Two panels of a fireplace screen turn on a 5 mm coiled spring pin, 18 mm long, and each panel needs a barrel to hold it. Take the pin's axis as datum. With the panels flat, their 16 mm square stiles stand 0.75 mm to either side of it, with back faces 4.4 mm in front of it and corners rounded to 2 mm. One panel then swings back 180 degrees, until the two back faces are 8.8 mm apart. Each barrel is fixed to its own stile, must never touch the other, and bears endwise on its partner. The pin has to stay put in one barrel and turn in the other. Lifting the screen by one panel puts 64 N sideways and 78 N endwise on a barrel. Yearly need: 16,000.

The barrel must touch one stile and miss the other, though both are equally far from the pin. A 9 mm barrel centred on the axis would stand 0.47 mm clear of both. I therefore shift the barrel 0.6 mm toward its own stile and 0.27 mm toward the frame. It now lies on its own stile's rounded corner and clears the other by 0.49 mm when flat. It reaches 8.6 mm behind the frame, within the folded space.

It is sawn from S235 round bar, which welds well to the stile. The 5 mm bore is drilled and reamed after welding, in line with the stile's other barrel, so weld distortion doesn't tilt it. The thinnest wall is 4.5 − 0.66 − 2.5 = 1.3 mm.

At 10 mm long, one barrel is filled by the pin and the other takes 8 mm at most. The pin grips longer in the first, so it stays there and turns in the second. The flat sawn ends carry the endwise load.

CAD program (OpenSCAD, mm):

```openscad
// Knuckle. A barrel of round bar about the pin's axis; its stile lies toward -x and -y.

$fn = 96;

TUBE_R = 2;
GAP = 1.5; // between the stiles, opened flat
SETBACK = 4.4; // of the axis behind the frames
KNUCKLE_H = 10;
KNUCKLE_D = 9;
KNUCKLE_SHIFT = 0.6; // off the axis toward its own panel: it lies on its own stile and passes the other by 0.5
BORE = 5; // for an ISO 8748 pin; each stile's pair is drilled and reamed in line after welding
KNUCKLE_AT = [
    -KNUCKLE_SHIFT,
    sqrt(pow(KNUCKLE_D / 2 + TUBE_R, 2) - pow(GAP / 2 + TUBE_R - KNUCKLE_SHIFT, 2)) - SETBACK - TUBE_R
]; // on the stile's corner

module knuckle() {
    linear_extrude(height = KNUCKLE_H, center = true)
        difference() {
            translate(KNUCKLE_AT)
                circle(d = KNUCKLE_D);
            circle(d = BORE);
        }
}

knuckle();
```
